Grippers from any maker bolt to this face at the end of a robot arm, so it must follow ISO 9409-1-100-6-M8: six M8 on Ø100, an Ø8 pin hole on that circle, a Ø63 H7 recess and a Ø125 rim. Measured back from the tool face, the reducer's Ø66 output lies at 22 mm, with eight M6 threads on Ø46, a 4 mm dowel at radius 28 midway between two of them, and in its middle a plug whose Ø17 collar stands 4.5 mm proud. The reducer's fixed Ø84 nose starts at 27 mm and widens to Ø107 at 50, where screw heads on Ø96 stand forward to 45. A lip seal for a Ø95 shaft fills 28 to 38 mm, its lip at 36, inside a fixed Ø124 housing. To zero the axis, a bridge with two pins enters a Ø4 hole in that housing, 48 mm back, and one in the flange, 20 mm back and in line with the tool's pin hole. The tool weighs up to 40 kg, 100 mm ahead of the face; peak torque is 175 N m. Dusty halls, frequent tool changes, 300 a year.

Frequent tool changes wear threads, and a seal needs a hard track, so I accept the weight of steel. It is C45, turned from bar, with the track hardened and ground.

From the face back there is an 11 mm thick Ø125 rim, a Ø116 neck, and a Ø95 skirt that reaches over the reducer's nose into the seal. The skirt is bored Ø86, 1 mm clear of the nose all round. Its 25° lead-in ends 1.2 mm before the lip.

A 3 mm deep Ø66 register centres the flange on the output. The eight M6 heads are sunk just below the floor of the tool recess, so a tool's spigot can seat fully.

The M8 threads are 14 mm deep and blind, and so is the pin hole, so dirt from the tool side can't pass through them. At 175 N m each M8 screw takes 175 / (6 × 0.05) = 580 N sideways.

The model, in OpenSCAD:

```openscad
/* Tool flange. z = 0 is the skirt's rear end, and the tool face lies at z = 43.

Stations such as HUB_6_X count from the wrist centre, 170 mm behind the tool face. */

$fn = 96;
eps = 0.01;

HAND_L = 170;  // wrist centre to the flange's face
EDGE = 0.5;  // chamfer on turned edges
PITCH = 1.25;  // M8
TAP_DRILL = 6.8;
CLEAR = 6.6;  // M6

SEAL_D = 95;  // DIN 3760
SEAL_LEAD = 2.7;  // the cone that opens the lip
SEAL_LEAD_ANGLE = 25;  // a side
HUB_6 = 66;
HUB_6_X = 148;
HUB_6_HEAD = 11;
HUB_6_PCD = 46;
DOWEL_D = 4;  // clocks the flange on its drive
DOWEL_X = 28;
DOWEL_SLIP = 0.1;
ZERO_HOLE = [4, 5];  // diameter, depth; a bridge with two pins enters this hole and the housing's at the axis's zero only
ZERO_HOLE_Z = 23;

// ISO 9409-1-100-6-M8
FLANGE_D = 125;
FLANGE_T = 11;
FLANGE_RECESS = [63, 6];  // diameter, depth
FLANGE_PCD = 100;
FLANGE_PIN = 8;
FLANGE_NECK = [116, 143];  // diameter, station
FLANGE_TAP = 8;
FLANGE_THREAD = 14;  // threads and pin hole are blind
FLANGE_PIN_L = 10;

FLANGE_0 = 127;
FLANGE_SKIRT = [86, HUB_6_X - 3];  // the skirt reaches back over the reducer's nose into the seal
HUB_6_SEAT = 157.5;
FLANGE_BORE = 20;
FLANGE_L = HAND_L - FLANGE_0;

module circle_of(count, pcd, start = 0) {
    for (k = [0 : count - 1])
        rotate([0, 0, start + 360 * k / count])
            translate([pcd / 2, 0, 0])
                children();
}

// A cylinder between two stations.
module rod(d, z0, z1) {
    translate([0, 0, z0])
        cylinder(d = d, h = z1 - z0);
}

module turned_body() {
    seal_r = SEAL_D / 2;
    neck_r = FLANGE_NECK[0] / 2;
    neck_z = FLANGE_NECK[1] - FLANGE_0;
    flange_r = FLANGE_D / 2;
    flange_z = FLANGE_L - FLANGE_T;

    skirt_r = FLANGE_SKIRT[0] / 2;
    skirt_z = FLANGE_SKIRT[1] - FLANGE_0;
    hub_r = HUB_6 / 2;
    hub_z = HUB_6_X - FLANGE_0;
    bore_r = FLANGE_BORE / 2;
    recess_r = FLANGE_RECESS[0] / 2;
    recess_z = FLANGE_L - FLANGE_RECESS[1];

    rotate_extrude($fn = 192)
        polygon([
            // outside, from the skirt's end up
            [seal_r - SEAL_LEAD, 0],
            [seal_r, SEAL_LEAD / tan(SEAL_LEAD_ANGLE)],
            [seal_r, neck_z],
            [neck_r - EDGE, neck_z],
            [neck_r, neck_z + EDGE],
            [neck_r, flange_z],
            [flange_r - EDGE, flange_z],
            [flange_r, flange_z + EDGE],
            [flange_r, FLANGE_L - EDGE],
            [flange_r - EDGE, FLANGE_L],
            // bore, from the tool face down
            [recess_r + EDGE, FLANGE_L],
            [recess_r, FLANGE_L - EDGE],
            [recess_r, recess_z],
            [bore_r + EDGE, recess_z],
            [bore_r, recess_z - EDGE],
            [bore_r, hub_z + EDGE],
            [bore_r + EDGE, hub_z],
            [hub_r, hub_z],
            [hub_r, skirt_z + EDGE],
            [hub_r + EDGE, skirt_z],
            [skirt_r, skirt_z],
            [skirt_r, EDGE],
            [skirt_r + EDGE, 0]
        ]);
}

module hub_screw_hole() {
    seat = HUB_6_SEAT - FLANGE_0;
    rod(HUB_6_HEAD, seat, FLANGE_L - FLANGE_RECESS[1] + eps);
    rod(CLEAR, HUB_6_X - FLANGE_0 - eps, seat + eps);
}

module tapped_hole() {
    floor_z = FLANGE_L - FLANGE_THREAD;
    rod(FLANGE_TAP, floor_z, FLANGE_L + eps);
    rod(TAP_DRILL, floor_z - 3 * PITCH, floor_z + eps);
}

module zero_hole() {
    translate([FLANGE_NECK[0] / 2 - ZERO_HOLE[1], 0, ZERO_HOLE_Z])
        rotate([0, 90, 0])
            cylinder(d = ZERO_HOLE[0], h = ZERO_HOLE[1] + 1);
}

difference() {
    turned_body();

    circle_of(8, HUB_6_PCD, 22.5)
        hub_screw_hole();

    circle_of(6, FLANGE_PCD, 30)
        tapped_hole();

    translate([FLANGE_PCD / 2, 0, 0])
        rod(FLANGE_PIN, FLANGE_L - FLANGE_PIN_L, FLANGE_L + eps);

    // A slip hole for the dowel
    translate([DOWEL_X, 0, 0])
        rod(DOWEL_D + DOWEL_SLIP, HUB_6_X - FLANGE_0 - 1, FLANGE_L - FLANGE_RECESS[1] + eps);

    zero_hole();
}
```
